- Holds a stroke-setting screw endwise in a moving gripper arm, and locks it once the operator has set it.
- Depths are from the arm's outer face. A threaded bore, M8 x 1, runs in 8.2 mm and opens into a pocket where a nut travels.
- On the same axis lies the setting screw, M5, with its outer end at 3.7 mm and a socket for a 2.5 mm hexagon key. That end needs support sideways as well as endwise. The screw is steel, ISO 4026, 30 mm long, and its inner end stands on a fixed floor in the aluminium arm.
- The operator must reach the setting screw with this part in place, merely eased.
- Nothing may stand out of the arm's face or enter the pocket.
- Thrust from the stop: 59 N, repeated at every grip.
- Lint, 5 to 50 °C.
- Make 1,000 a year.

Access to the setting screw decides the form: a hollow screw, driven by the same opening that lets the setting key through. A 2.5 mm key is 2.89 mm across its corners. The through hexagon is 3.05 mm across flats, so that key turns freely inside, while a 3 mm key drives the lock screw.

The inner end has a 5.1 mm bore, 2.5 mm deep. It carries the M5 screw's end sideways, and its floor takes the thrust. At 5.5 mm long the part sits about 0.7 mm under the arm's face and stops 2 mm short of the pocket, if the setting screw has its nominal length. But a 30 mm screw may be 0.42 mm over length, and a part 6 mm long would then stand about 0.2 mm out of the face. At 5.5 mm it still lies about 0.3 mm under it.

Tightened to 1.5 N m, it presses with about 1.5 / (0.2 x 0.008) = 0.9 kN, far above the 59 N of thrust. About 250 MPa then stands on the narrow contact ring; bedding and warm-up losses are to be tested.

It is turned from 303 stainless bar, which cuts freely, and the hexagon is broached through. Bevels of 0.6 mm start the thread.

CAD program (CadQuery, mm):

```python
"""Lock screw. Its inner end lies on z = 0."""

import math
import cadquery as cq

LEAD_IN = 0.3  # at the mouth of the inner end's bore
M8 = 8
JOURNAL_D, JOURNAL_L = 5.1, 2.5  # the bore for the setting screw's outer end
LOCK_L, LOCK_BEVEL = 5.5, 0.6  # stays under the arm's face even on the longest setting screw
LOCK_KEY, KEY_PLAY = 3, 0.05


journal = cq.Workplane("XY").circle(JOURNAL_D / 2).extrude(JOURNAL_L)
key = cq.Workplane("XY").polygon(6, (LOCK_KEY + KEY_PLAY) / math.cos(math.radians(30))).extrude(LOCK_L)

screw = (
    cq.Workplane("XY")
    .circle(M8 / 2)
    .extrude(LOCK_L)
    .edges("%CIRCLE")
    .chamfer(LOCK_BEVEL)
    .cut(journal)
    .faces("<Z")
    .edges(cq.selectors.RadiusNthSelector(0))
    .chamfer(LEAD_IN)
    .cut(key)
)

result = screw
```
